A crane lifts our 340 kg cabinet by four M12 eye bolts, two at each end. Your part is the top rail at one end, which holds two of them.

It is welded between two 40 mm square posts with 500 mm clear between them, and its top is flush with theirs. Measured from one post's face, the eyes stand at 32 and 468 mm. They sit 4 mm inboard of the posts' centre line. Each has a 20.5 mm shank that first passes a 1.5 mm roof sheet.

Slings rarely share evenly, so let two eyes carry everything: 1.7 kN each. The roof is fitted after welding, and the eyes are then screwed in from above. Outdoor use; 40 a year.

The eyes stand close to the posts, which keeps bending low: 1.7 kN × 32 mm = 54 N m. I saw the rail from 40 × 40 × 2 mm S235 tube, 500 mm long, so that it matches the posts and can be welded all round.

The shank leaves 19 mm below the roof sheet, and a 2 mm wall can't carry an M12 thread. Two 20 mm holes therefore run vertically through both walls, 4 mm off the centre line. Each takes a tapped round insert, welded in at top and bottom, so the pull reaches both walls.

Counting only the tube that remains beside a hole, about 2,000 mm³ of section modulus, the stress is 27 MPa. Drilling in a jig keeps the eyes in line with the roof's holes. The rail is coated with the frame after welding.

CAD program (build123d, mm):

```python
"""Lifting rail. The origin is the middle of the tube, with x along it, y inboard and z up.

EYE_X counts from one post's outer face, 40 mm beyond the face that the rail meets; EYE_Y and POST_Y count from the cabinet's middle.
"""

from build123d import *

NZ = (0, 0, -1)
CUT = Mode.SUBTRACT
LENGTH = 2196
DEPTH = 580
TUBE = 40
TUBE_WALL = 2
TUBE_R = 4
END = LENGTH / 2
POST_Y = END - TUBE / 2
EYE_X, EYE_Y = (72, 508), 1074
INSERT_D = {8: 14, 12: 20}


def bore(d, starts, way, depth):
    add([Solid.make_cylinder(d / 2, depth, Plane(start, z_dir=way)) for start in starts], mode=CUT)


def tube(axis, length, w=TUBE, h=TUBE):
    """Hollow section about the origin; w lies along the axis that follows its own."""
    with BuildSketch({"X": Plane.YZ, "Y": Plane.ZX, "Z": Plane.XY}[axis]) as section:
        RectangleRounded(w, h, TUBE_R)
        RectangleRounded(w - 2 * TUBE_WALL, h - 2 * TUBE_WALL, TUBE_R - TUBE_WALL, mode=CUT)
    extrude(section.sketch, length / 2, both=True)


HALF = TUBE / 2

with BuildPart() as rail:
    tube("X", DEPTH - 2 * TUBE)
    bore(INSERT_D[12], [(x - DEPTH / 2, POST_Y - EYE_Y, HALF) for x in EYE_X], NZ, TUBE)

result = rail.part
```
